- A drone's thin plastic skin is glued to the edge of a 3 mm aluminium spar web. That edge is too narrow for the glue, and this part widens it.
- Datum: the middle of the part, x along the web.
- The web has two tenons, each 8 long and 3 thick, at x = ±45. They must stand through the part, because their tips set a 1 mm glue gap to the skin.
- The free bay reaches 59 mm to either side; ribs and fittings stand beyond it.
- Any height it takes comes off the web's depth.
- Load: air suction of about 0.4 kPa on the skin, a few newtons in all.
- It must take glue on both faces, from -10 to 40 °C.
- 360 a year, all alike.

A few newtons ask for no strength, so this is a question of glue area and lost web depth. I cut a flat strip of 0.8 mm 7075-T6 sheet, 12 mm wide: four times the land of the bare web for less than a millimetre of its depth. Aluminium also expands with the web, so the joint between them stays at rest.

The strip is 116 mm long, which fills the bay and leaves 1 mm at each end. Two slots of 8.6 x 3.3 mm drop over the tenons with 0.3 mm of play lengthwise at either end, enough for the strip to lean with the skin. About 4.3 mm of metal remains beside each slot.

Laser cutting makes slots and outline in one pass, with no tool to pay for. Abrading the bare faces prepares them for the glue. The strip is symmetrical, so it can't be fitted the wrong way round.

The model, in build123d:

```python
"""Main spar cap."""

from build123d import *

MAIN_T = 3
CAP_W = 12
CAP_T = 0.8
CAP_TENON = 8
CAP_PLAY = 0.3
CENTRE_CAP = (116, 2, 90)


def rounded_box(x0, x1, y0, y1, radius):
    with BuildSketch() as box:
        with Locations(((x0 + x1) / 2, (y0 + y1) / 2)):
            RectangleRounded(x1 - x0, y1 - y0, radius) if radius else Rectangle(x1 - x0, y1 - y0)
    return box.face()


def plate(outline, thickness, cuts=(), tabs=()):
    """A flat piece: its outline, with tabs added and slots and holes taken away."""
    with BuildPart() as piece:
        with BuildSketch():
            add(outline)
            for tab in tabs:
                add(tab)
            for cut in cuts:
                add(cut, mode=Mode.SUBTRACT)
        extrude(amount=thickness, dir=(0, 0, 1))
    return piece.part


def cap_tenons(cap, middle=0):
    _, count, pitch = cap
    return [middle + pitch * (k - (count - 1) / 2) for k in range(count)]


cap = CENTRE_CAP
web_t = MAIN_T
thickness = CAP_T

slots = [rounded_box(v - CAP_TENON / 2 - CAP_PLAY, v + CAP_TENON / 2 + CAP_PLAY, -(web_t + CAP_PLAY) / 2, (web_t + CAP_PLAY) / 2, 0) for v in cap_tenons(cap)]

result = plate(rounded_box(-cap[0] / 2, cap[0] / 2, -CAP_W / 2, CAP_W / 2, 1), thickness, slots)
```
